The glass lid of a poacher pan needs a metal rim that guards its edge, seats it and sends condensate back inside.

Datum: the lid's axis and the tray's flange, on which the lid sits.

- Glass: 210 mm across and 4 mm thick, its brim flat on top from about 204 mm outward.
- Tray: the flange is flat from 205 to 216 mm. Inside it, a well 198.6 mm across goes 8.5 mm down, with a 2 mm radius at the bottom. The lid must centre itself there with 1 to 2 mm of play on the diameter.
- Cups: their rims stand in the well, up to 93.6 mm from the axis and 4 mm below the datum.

The rim carries the lid's 5 N and the odd knock. It lives in steam and dishwater, and people wipe it by hand, so no sharp edges. 50,000 a year.

One strip of section does three jobs. A 5 mm high channel wraps the glass and closes 3.5 mm over its top. Its underside is the shoulder that sits on the flange. Inside that, a skirt of 197.1 mm drops 6 mm into the well: 1.5 mm of play, 2.5 mm above the floor, and drips land in the tray.

The skirt's cut edge is curled inward into a closed 2.5 mm bead, so no raw edge meets the cloth there; the upper edge is deburred and lies tight on the glass. The bead still clears the cups' rims by about 2 mm.

The material is stainless 304, 0.5 mm, thin enough to roll over glass. It is drawn as a stepped pan, its floor punched out, polished and curled; the outer wall stays straight until the glass is in, then is rolled over. Rolled strip would waste less metal, but needs a butt weld across a visible polished face. The drawn ring has no joint.

The model, in CadQuery:

```python
"""Rim."""

import math

import cadquery as cq

MOUTH_D = 202
TRAY_T = 1.2
TRAY_R = MOUTH_D / 2 - 0.5
LID_D, RIM_T, RIM_BEND, RIM_LAP = 211, 0.5, 2, 4
SKIRT_R = TRAY_R - TRAY_T - 0.75
SKIRT_H, BEAD_R, BEAD_ARC = 6, 1.25, 300  # the skirt's edge is curled in, to a closed bead
GLASS_T = 4
RIM_H = GLASS_T + 2 * RIM_T
BEND_IN, BEND_OUT = RIM_BEND - RIM_T, RIM_BEND + RIM_T


def on_bead(radius, angle):
    """Point of the bead's section at radius and angle from its centre."""
    a = math.radians(angle)
    return (SKIRT_R - BEAD_R + radius * math.cos(a), BEAD_R - SKIRT_H + radius * math.sin(a))


rim = (
    cq.Workplane("XZ")
    # outer face, from the bead up to the lip
    .moveTo(*on_bead(BEAD_R, 360 - BEAD_ARC))
    .threePointArc(on_bead(BEAD_R, 360 - BEAD_ARC / 2), on_bead(BEAD_R, 0))
    .lineTo(SKIRT_R, -RIM_BEND)
    .tangentArcPoint((RIM_BEND, RIM_BEND))
    .lineTo(LID_D / 2 - RIM_BEND, 0)
    .tangentArcPoint((RIM_BEND, RIM_BEND))
    .lineTo(LID_D / 2, RIM_H - RIM_BEND)
    .tangentArcPoint((-RIM_BEND, RIM_BEND))
    .lineTo(LID_D / 2 - RIM_LAP, RIM_H)
    # inner face, back down to the bead
    .lineTo(LID_D / 2 - RIM_LAP, RIM_H - RIM_T)
    .lineTo(LID_D / 2 - RIM_BEND, RIM_H - RIM_T)
    .tangentArcPoint((BEND_IN, -BEND_IN))
    .lineTo(LID_D / 2 - RIM_T, RIM_BEND)
    .tangentArcPoint((-BEND_IN, -BEND_IN))
    .lineTo(SKIRT_R + RIM_BEND, RIM_T)
    .tangentArcPoint((-BEND_OUT, -BEND_OUT))
    .lineTo(SKIRT_R - RIM_T, BEAD_R - SKIRT_H)
    .threePointArc(
        on_bead(BEAD_R - RIM_T, 360 - BEAD_ARC / 2),
        on_bead(BEAD_R - RIM_T, 360 - BEAD_ARC),
    )
    .close()
    .revolve(360, (0, 0, 0), (0, 1, 0))
)

result = rim
```
